Three propeller shafts leave the dry hull of a toy submarine. Each needs a seal that a very small motor can still turn against.

- Shaft: 1 mm, ground plain, end chamfered by 0.15, 12,000 rpm, both ways.
- Gland: 4.2 mm across and 1.8 deep. The motor's flat face closes it on the dry side.
- Beyond the gland is a greased way, 2.4 mm wide at its start, then water at up to 5 kPa. The leak test is 10 kPa from inside the hull.
- The motor gives 0.25 mN m rated and 0.5 stalled. It must start even if the seal has dried onto the shaft.
- Fitted by pushing it along the shaft; the motor then carries it into the gland.
- Fresh water, 10 to 40 °C.
- 600,000 a year.

Drag is the tight limit, so only a thin lip touches the shaft. It is 0.5 mm thick with a 0.8 mm bore, and its stretch alone presses with an estimated 0.2 to 0.3 N. The squeezed rim roughly doubles that, to 0.4 to 0.6 N. Greased, that costs about 0.06 mN m. Stuck dry it costs up to 0.3, against 0.5 at stall, so the motor still starts.

Soft silicone, 40 Shore A, keeps that pressure low over the tolerances. The outside is 4.5 mm in a 4.2 mm gland, which squeezes the 0.75 mm rim by 20% and seals it without glue. A 0.55 mm web joins rim and lip. It passes the squeeze inward: the lip's root closes in by up to 0.15 mm, and the lip bears on about 1 mm of the shaft instead of 0.55.

The groove between them faces the water and holds grease. Pressure there pushes the lip onto the shaft. The leak test pushes the other way, under the lip, but its 10 kPa is small beside the lip's own pressure on the shaft, about 130 to 190 kPa. At 1.6 mm long, the seal has 0.2 mm of room, so the motor can seat fully.

It is compression-moulded with one polished pin through the bore, which leaves no seam across the lip.

CAD program (FreeCAD, mm):

```python
"""Shaft seal. Lip seal of 40 Shore A, heel at z = 0, its greased groove toward the water. In its gland the lip presses with about 0.4 N, and 0.6 at the tight limit."""

import FreeCAD as App
import Part
from FreeCAD import Vector

GAP = 0.05
LINE_D = 0.2
SEAL_D, SEAL_L, SEAL_RIM, SEAL_WEB, LIP_D, LIP_T, LIP_ROOT_D = 4.5, 1.6, 0.75, 0.55, 0.8, 0.5, 1.7  # the gland squeezes the rim by 20% of its wall

r, lip, root = SEAL_D / 2, LIP_D / 2, LIP_ROOT_D / 2
rim = ((r, 0), (r, SEAL_L - 0.4), (r - LINE_D, SEAL_L), (r - SEAL_RIM + GAP, SEAL_L), (r - SEAL_RIM, SEAL_WEB))
profile = ((root, 0), *rim, (root + 0.35, SEAL_WEB), (lip + LIP_T, SEAL_L), (lip, SEAL_L), (lip, SEAL_L - 0.25), (root, 0))
face = Part.Face(Part.makePolygon([Vector(x, 0, z) for x, z in profile]))
seal = face.revolve(Vector(0, 0, 0), Vector(0, 0, 1), 360)

result = seal
Part.show(result)
```
